Design the clockwise propeller, seen from above, for a five-inch racing quadcopter. It should give about 10 N upward at 25,000 rpm for no more than 0.12 N m. It may reach 39,000 rpm unloaded on a full pack.

It sits on a flat motor top, 21.6 mm across, over an M5 shaft that stands 15 mm proud. The lock nut on top is 6 mm high and needs its full thread. The next propeller's axis is 138 mm away, so sweep no more than 130 mm.

Pilots break these often and buy them by the bag, so piece price matters. We need 4,000 a year for new craft, with spares on top. A small mould is affordable, but our press has modest injection pressure, and polycarbonate won't fill very thin edges on it.

Piece price and volume point to a moulding. PA6-GF30 should flow into a 0.4 mm trailing edge on this press, and its glass keeps the blades stiff. It is less tough than polycarbonate in a crash.

Three blades sweep 127 mm. The chord is widest, nearly 16 mm, at 35 mm radius. At 45 mm the blade stands at 17.5 degrees. The 10 N is an estimate still to be tested.

Blade thickness falls from 2.8 mm near the hub to 1 mm at the tip, and this thicker spine feeds the edges in the mould. A blade weighs about 1.4 g with its middle at 31 mm, so at 39,000 rpm it pulls with 720 N, or 30 MPa on the 24 mm² root.

The hub is 13.5 mm across and 6.8 mm high, which leaves 8.2 mm of shaft for the nut. Three curved pockets from below keep its walls thin, and the bore is 5.1 mm.

CAD program (CadQuery, mm):

```python
"""Propeller CW."""

from math import cos, radians, sin, sqrt
import cadquery as cq

PROP_HUB_D, PROP_HUB_H, PROP_BORE, PROP_DRAFT, BLADES = 13.5, 6.8, 5.1, 0.6, 3
HUB_POCKET_R, HUB_POCKET_W, HUB_POCKET_DEEP, HUB_POCKET_ARC = 4.6, 1.5, 4.8, 70
BLADE_EDGE = 0.4  # the trailing edge, the thinnest that the mould fills; the nose is round
AEROFOIL = [(0, 0), (0.015, 0.4), (0.06, 0.7), (0.15, 0.9), (0.3, 1), (0.5, 0.97), (0.7, 0.8), (0.9, 0.37), (1, 0)]
BLADE = [
    (3.6, 5.3, 5.3, -4.6, 1.6, 3.6, 0.1),
    (7, 5.7, 5.5, -4.4, 1.5, 2.8, 0.2),
    (11, 6.3, 5.7, -4.6, 1.2, 2.3, 0.3),
    (17, 7.2, 5.9, -5.2, 0.8, 2, 0.4),
    (25, 7.7, 6.1, -6.2, 0.6, 1.8, 0.4),
    (35, 7.7, 6.2, -7.1, 0.9, 1.6, 0.4),
    (45, 7.1, 6.2, -6.5, 1.9, 1.4, 0.3),
    (53, 6.2, 6.2, -5.3, 3.1, 1.25, 0.25),
    (58, 5.4, 6.1, -4.5, 3.7, 1.2, 0.2),
    (61, 4.7, 6, -3.9, 4, 1.15, 0.15),
    (62.6, 3.7, 5.8, -3, 4.3, 1.1, 0.1),
    (63.4, 2.2, 5.5, -1.6, 4.6, 1, 0.05),
]


def camber_point(row, s, hand):
    """A point of a blade section's middle line; s runs from the trailing edge (0) to the leading edge (1)."""
    r, lead_y, lead_z, trail_y, trail_z, _, camber = row
    return cq.Vector(r, hand * (trail_y + (lead_y - trail_y) * s), trail_z + (lead_z - trail_z) * s + 4 * camber * s * (1 - s))


def blade_section(row, hand):
    """One curve from the trailing edge over the back, round the nose and along the face."""
    way_round = [(x, share, 1) for x, share in AEROFOIL[:0:-1]] + [(x, share, -1) for x, share in AEROFOIL]
    points = [camber_point(row, 1 - x, hand) + cq.Vector(0, 0, side * (share * (row[5] - 0.3 * BLADE_EDGE) + x * BLADE_EDGE) / 2) for x, share, side in way_round]
    skin = cq.Edge.makeSpline(points, parameters=[1 - side * sqrt(x) for x, _, side in way_round])
    return cq.Wire.assembleEdges([skin, cq.Edge.makeLine(points[-1], points[0])])


def pocket_section(z, wide):
    """An arc-shaped slot with round ends, centred on +x."""
    inner, outer = HUB_POCKET_R - wide / 2, HUB_POCKET_R + wide / 2
    c, s = cos(radians(HUB_POCKET_ARC / 2)), sin(radians(HUB_POCKET_ARC / 2))
    return (
        cq.Workplane("XY", origin=(0, 0, z))
        .moveTo(outer * c, -outer * s)
        .threePointArc((outer, 0), (outer * c, outer * s))
        .tangentArcPoint((inner * c, inner * s), relative=False)
        .threePointArc((inner, 0), (inner * c, -inner * s))
        .tangentArcPoint((outer * c, -outer * s), relative=False)
        .close()
        .val()
    )


hand = -1

lean = PROP_HUB_H * sin(radians(PROP_DRAFT))
blade = cq.Workplane(obj=cq.Solid.makeLoft([blade_section(row, hand) for row in BLADE]))
pocket = cq.Workplane(
    obj=cq.Solid.makeLoft([pocket_section(0, HUB_POCKET_W), pocket_section(HUB_POCKET_DEEP, HUB_POCKET_W - 0.2)])
)

prop = (
    cq.Workplane(obj=cq.Solid.makeCone(PROP_HUB_D / 2, PROP_HUB_D / 2 - lean, PROP_HUB_H))
    .faces(">Z")
    .edges()
    .fillet(0.5)
)
for k in range(BLADES):
    prop = prop.union(blade.rotate((0, 0, 0), (0, 0, 1), 360 / BLADES * k))
prop = prop.cut(cq.Workplane("XY").circle(PROP_BORE / 2).extrude(PROP_HUB_H))
for k in range(BLADES):
    prop = prop.cut(pocket.rotate((0, 0, 0), (0, 0, 1), 360 / BLADES * k))

result = prop
```
